Between a motor pinion and the centre gear of a palletizing robot's waist, this gear bridges the distance that puts the motor clear of the moving arm. Both neighbours have module 3 and 20° pressure angle and lie on one line through its axis: 88 teeth at 192 mm on one side, 23 teeth at 94.5 mm on the other. With the centre gear's underside as datum, that gear spans 0 to 30 mm. The bearing, 25 x 52 x 20.6 mm, lies at -1 to 19.6 mm, and a fixed 30 mm spacer stands above it on the same axis. Each mesh carries up to 2.65 kN at 1460 rpm, in grease. The housing leaves 136 mm across. The shop needs 150 a year.

Both centre distances give the same answer: 40 teeth, a 120 mm pitch circle and 126 mm over the tips, 5 mm clear of the housing all round. The two mesh forces pull the same way, so the bearing sees 2 × 2.65 = 5.3 kN at peak. Each tooth is bent both ways in every turn, at about 75 MPa by the Lewis formula. Case-hardened 16MnCr5 suits that and the flank wear.

The face is 30 mm, matching the centre gear. From below, a 51.985 mm seat, 19.6 mm deep, grips the bearing's outer ring, which stands out 1 mm. Above it the bore narrows to 46 mm. This leaves a 3 mm shoulder that stops the bearing, and 8 mm of room round the fixed spacer.

The gear is turned, hobbed, hardened and ground in its seat.

CAD program (CadQuery, mm):

```python
"""Waist idler."""

import math
import cadquery as cq


def polar(radius, angle):
    return radius * math.cos(math.radians(angle)), radius * math.sin(math.radians(angle))


SNUG = 0.015
WAIST_MODULE, WAIST_TEETH = 3, (88, 40, 23)  # centre gear, idler, pinion
WAIST_GEAR_Z, WAIST_FACE = 394, 30
IDLER_REST = 393
IDLER_BEARING = (25, 52, 20.6)  # 3205
BACKLASH, PRESSURE_ANGLE = 0.15, 20
CHAMFER = 0.5


def tips(module, teeth):
    return module * (teeth + 2)


def ball_seat(bearing):
    """N6, which leaves a ball bearing its play."""
    return bearing[1] - SNUG


IDLER_DEPTH = IDLER_REST + IDLER_BEARING[2] - WAIST_GEAR_Z


def toothed(module, teeth, z):
    """The outline of an involute gear, with a tooth on +x; it stands a little over the tips, which the blank sets."""
    alpha, pitch = math.radians(PRESSURE_ANGLE), module * teeth / 2
    base, root, tip = pitch * math.cos(alpha), pitch - 1.25 * module, pitch + 1.1 * module
    low = max(base, root + 0.3 * module)

    def half(r):
        angle = math.acos(base / r)
        return math.degrees((math.pi * module / 2 - BACKLASH) / (2 * pitch) + math.tan(alpha) - alpha - math.tan(angle) + angle)

    radii = [low + (tip - low) * k / 4 for k in range(5)]
    foot = half(low) + math.degrees(0.15 * module / root)
    outline = cq.Workplane("XY", origin=(0, 0, z)).moveTo(*polar(root, -foot))
    for k in range(teeth):
        turn = 360 * k / teeth
        rising = [polar(r, turn - half(r)) for r in radii]
        falling = [polar(r, turn + half(r)) for r in reversed(radii)]
        outline = (
            outline.lineTo(*rising[0])
            .spline(rising[1:], includeCurrent=True)
            .lineTo(*falling[0])
            .spline(falling[1:], includeCurrent=True)
            .lineTo(*polar(root, turn + foot))
            .threePointArc(polar(root, turn + 180 / teeth), polar(root, turn + 360 / teeth - foot))
        )
    return outline.close()


outside = tips(WAIST_MODULE, WAIST_TEETH[1]) / 2
seat = ball_seat(IDLER_BEARING) / 2
bore = 46 / 2

blank = (
    cq.Workplane("XZ")
    .polyline([
        (outside - CHAMFER, 0),
        (outside, CHAMFER),
        (outside, WAIST_FACE - CHAMFER),
        (outside - CHAMFER, WAIST_FACE),
        (bore + CHAMFER, WAIST_FACE),
        (bore, WAIST_FACE - CHAMFER),
        (bore, IDLER_DEPTH + CHAMFER),
        (bore + CHAMFER, IDLER_DEPTH),
        (seat, IDLER_DEPTH),
        (seat, CHAMFER),
        (seat + CHAMFER, 0),
    ])
    .close()
    .revolve(360, (0, 0, 0), (0, 1, 0))
)

result = toothed(WAIST_MODULE, WAIST_TEETH[1], -1).extrude(WAIST_FACE + 2).intersect(blank)
```
